On each side of a drone's body a 40 mm carbon tube comes out of the housing and runs on to a folding joint. We need a cover that carries the housing's shape on along that tube.

Measure from the body's centre along the tube. The housing's root ends at 158 mm in an oval about 66 mm wide and 55 mm high. The joint's locking collar, 48 mm across, comes back as far as 281 mm when it is undone, and must not touch the cover. The cover can be slid onto the tube from its inner end before the tube is mounted.

It carries no flight load, only propeller wash, rain and the odd hand, at -10 to 35 °C. The housing is printed in PA12 and painted dark grey. Number needed: 120 a year, without tooling.

The cover only joins two outlines, so it should weigh little and need no tool. At 120 a year I print it in PA12 powder and paint it like the housing.

From 20 °C to the 65 °C or so that a dark housing can reach in the sun, its PA12 root moves out by about 158 x 0.0001 x 45 = 0.7 mm. A gap of 0.3 mm would close after about 19 degrees, and the root would press on the cover. So the cover starts at 159 mm, 1 mm clear of the housing, and 0.3 mm is left when it is hot. From there it tapers to about 47 mm across at 280 mm. That is just under the collar's 48 mm and 1 mm short of where the undone collar stops.

The skin is 2 mm thick round a hollow. An end wall closes each end, 3 mm thick at the inner end and 4 mm at the outer, and both are bored to 40.4 mm. These two lands sit on the tube 0.2 mm clear all round, which leaves room for glue and holds the cover straight without a screw through the carbon. Only the inner land is glued. In the same sun the cover grows by about 121 x 0.0001 x 45 = 0.5 mm along the carbon, and this way it grows away from the housing and still ends 0.5 mm short of the undone collar.

A 4 mm hole through the underside of the skin at 165 mm, where the hollow is lowest, drains it. Two more pierce the inner end wall level with the tube's axis, and let air in as the water runs out. Alone, they would leave water standing about 24 mm deep.

The model, in build123d:

```python
"""Root fairing."""

import functools
from build123d import *

BODY_WALL = 2
ROOT_END, FAIRING_R = 280, 158
SIDE_ROOT = [(105, 44, 29.5), (135, 36, 28.5), (180, 30.5, 27), (230, 26.5, 25), (ROOT_END, 23.6, 23.4)]  # radius, half width, half height
CORNER_ROOT = [(200, 40, 29.5), (230, 33, 28.3), (255, 27.5, 26), (ROOT_END, 23.6, 23.4)]
STUB_D = 40
CUT = Mode.SUBTRACT


@functools.cache
def root_cone(side, wall):
    """The tapered root of an arm, along x; with a wall, the room inside it."""
    with BuildPart() as cone:
        for radius, wide, high in SIDE_ROOT if side else CORNER_ROOT:
            with BuildSketch(Plane.YZ.offset(radius - 2 * wall * (radius == ROOT_END))):
                Ellipse(high - wall, wide - wall, rotation=90)
        loft()
    return cone.part


with BuildPart() as fairing:
    add(root_cone(True, 0))
    with BuildPart(mode=CUT):
        add(root_cone(True, BODY_WALL))
        split(bisect_by=Plane.YZ.offset(FAIRING_R + 4))
    split(bisect_by=Plane.YZ.offset(FAIRING_R + 1))  # the housing's root grows 0.7 mm in the sun
    with Locations(Plane.YZ.offset(FAIRING_R)):
        Hole(STUB_D / 2 + 0.2)
        with Locations((25, 0), (-25, 0)):
            Cylinder(2, 12, mode=CUT)  # these let air in as the water runs out
    with Locations((FAIRING_R + 7, 0, -27)):
        Cylinder(2, 8, mode=CUT)  # drain, through the underside where the hollow is lowest

result = fairing.part
```
